This gear passes 600 Nm between two equal pinions that lie 42.5 mm to either side of its axis, in one line with it, at 167 r/min and in both directions. The pinions have 15 teeth of module 2.5, 25 degrees pressure angle and profile shift 0.2, and are 54.2 mm wide; each pushes with 31 kN, both the same way. Its greased room is 52.2 mm across and 56.4 mm long, and beyond each gear face, from 1.4 to 27.4 mm, sits a drawn-cup needle bearing of 35 × 42 × 26 mm without an inner ring, the front one with a closed end that takes 2.3 mm off the journal, 1.3 mm of lid and 1 mm of gap. At each end of the room lies a spring-steel thrust plate of 0.91 mm with a 36.2 mm hole for the shaft, which leaves the gear 0.19 mm of play on each side. The shop makes 300 a year.

Two forces of 31 kN add up to 62 kN on the shaft, so each bearing carries 31 kN. Needles without an inner ring need a hard, ground journal. Gear and shaft are therefore one piece of 16MnCr5, turned, hobbed with crowned teeth, case hardened, shot peened and ground. The peening strengthens the tooth roots, which see up to 780 MPa.

Eighteen teeth give a nominal centre distance of 41.25 mm. A profile shift of 0.33, with the pinions' 0.2, opens it to 42.5 and thickens the tooth roots. The tip circle is 51.5 mm, 0.35 mm clear of the room all round.

The journals are ground to 34.99 mm. Beside each gear face an undercut to 34 mm lets the grinding wheel run out. Bending there is 31 kN × 14.4 mm = 446 Nm, or 116 MPa, so the teeth are the limit and not the shaft. The front journal stops short of the closed cup's lid.

CAD program (build123d, mm):

```python
"""Idler, along z: its front journal starts at z = 0, and its front gear face lies at z = 25.1.

Stations count along the spindle from its mounting face.
"""

import math
from collections import namedtuple
from build123d import *

COVER_X = 75
LOBE_END = 173
GROUND = 0.01  # h6 journals in needle bearings
Teeth = namedtuple("Teeth", "module count shift tip backlash depth pressure", defaults=[1.25, 20])
IDLER = Teeth(2.5, 18, 0.33, 51.5, 0.12, pressure=25)


def polar(radius, *angles):
    return [(radius * math.cos(math.radians(a)), radius * math.sin(math.radians(a))) for a in angles]


def counted_from(station, corners):
    """A profile given in stations, moved to the piece's own origin."""
    return [(d, x - station, *edge) for d, x, *edge in corners]


NEEDLE, IDLER_NEEDLE = (30, 37, 20), (35, 42, 26)  # the pinions' F-3020 and the idler's F-3526, full complement: shaft, outside, length
IDLER_JOURNAL = IDLER_NEEDLE[0] - GROUND
CUP_LID = 2.3
REAR_NEEDLE_END = LOBE_END - 1  # the pinions' rear bearings end here; the idler's starts level with them
FRONT_NEEDLE_END, REAR_NEEDLE_X = COVER_X + NEEDLE[2], REAR_NEEDLE_END - NEEDLE[2]
ROOM_X, ROOM_END = FRONT_NEEDLE_END + 0.3, REAR_NEEDLE_X - 0.3
GEAR_X, GEAR_END = ROOM_X + 1.1, ROOM_END - 1.1
IDLER_NEEDLE_X, IDLER_NEEDLE_END = FRONT_NEEDLE_END - IDLER_NEEDLE[2], REAR_NEEDLE_X + IDLER_NEEDLE[2]
IDLER_X = IDLER_NEEDLE_X + CUP_LID
IDLER_END = IDLER_NEEDLE_END - 0.5
UNDERCUT_L = 1.6  # run-out for the grinding wheel


def gear_shaft(teeth, journal):
    undercut = round(journal) - 1
    return [(journal, GEAR_X - UNDERCUT_L), (undercut, GEAR_X - 1), (undercut, GEAR_X, -0.5), (teeth.tip, GEAR_X, 0.5),
            (teeth.tip, GEAR_END, 0.5), (undercut, GEAR_END, -0.5), (undercut, GEAR_END + 1), (journal, GEAR_END + UNDERCUT_L)]


IDLER_GEAR = counted_from(IDLER_X, [(0, IDLER_X), (IDLER_JOURNAL, IDLER_X, 0.8), *gear_shaft(IDLER, IDLER_JOURNAL), (IDLER_JOURNAL, IDLER_END, 0.8), (0, IDLER_END)])


def nearest(sketch, x, y):
    return sketch.vertices().sort_by_distance((x, y, 0))[0]


def half_section(profile):
    """The half section of a turned piece, in the XZ plane."""
    with BuildSketch(Plane.XZ) as section:
        Polygon(*[(d / 2, z) for d, z, *_ in profile], align=None)
        for d, z, edge in (corner for corner in profile if len(corner) == 3):
            (chamfer if edge > 0 else fillet)(nearest(section, d / 2, z), abs(edge))
    return section.sketch


def tooth_flank(teeth, radius, internal=False):
    """Half the angle of an involute tooth (of a gap, if internal) at a radius, in degrees."""
    pressure = math.radians(teeth.pressure)
    roll = math.acos(min(1, teeth.module * teeth.count / 2 * math.cos(pressure) / radius))
    thick = math.pi / 2 + 2 * teeth.shift * math.tan(pressure) + (1 if internal else -1) * teeth.backlash / teeth.module
    return math.degrees(thick / teeth.count + math.tan(pressure) - pressure - math.tan(roll) + roll)


def flank_radii(teeth, internal=False):
    pitch = teeth.module * teeth.count / 2
    base = pitch * math.cos(math.radians(teeth.pressure))
    if internal:
        return teeth.tip / 2 - 0.1, pitch + teeth.depth * teeth.module
    return max(base, pitch - (1 - teeth.shift) * teeth.module), teeth.tip / 2 + 0.1


def toothed(teeth, internal=False):
    """The outline of a gear with a tooth on +x, or of the broach for an internal one."""
    low, high = flank_radii(teeth, internal)
    flank = [(r, tooth_flank(teeth, r, internal)) for r in (low, 0.6 * low + 0.4 * high, high)]
    root, step = teeth.module * (teeth.count / 2 - 1.25 + teeth.shift), 360 / teeth.count
    edges, fillet_at = [], 0.8 * flank[0][1] + 0.1 * step
    for k in range(teeth.count):
        rising, falling = ([polar(r, k * step + side * a)[0] for r, a in flank] for side in (-1, 1))
        following = polar(low, (k + 1) * step - flank[0][1])[0]
        (floor,) = polar(root, (k + 0.5) * step)
        edges += [Edge.make_three_point_arc(*rising), Edge.make_line(rising[2], falling[2]), Edge.make_three_point_arc(*falling[::-1])]
        if internal:
            edges.append(Edge.make_line(falling[0], following))
        elif teeth.module <= 1:
            edges.append(Edge.make_three_point_arc(falling[0], floor, following))
        else:
            first, second = polar(0.7 * root + 0.3 * low, k * step + fillet_at, (k + 1) * step - fillet_at)
            edges += [Edge.make_three_point_arc(falling[0], first, floor), Edge.make_three_point_arc(floor, second, following)]
    return Face(Wire(edges))


def hob(teeth, start, end):
    gaps = Face(Wire.make_circle(teeth.tip / 2 + 1), [toothed(teeth).outer_wire()])
    extrude(Pos(0, 0, start) * gaps, end - start, dir=(0, 0, 1), mode=Mode.SUBTRACT)


with BuildPart() as gear:
    revolve(half_section(IDLER_GEAR), Axis.Z)
    hob(IDLER, GEAR_X - IDLER_X, GEAR_END - IDLER_X)

result = gear.part
```
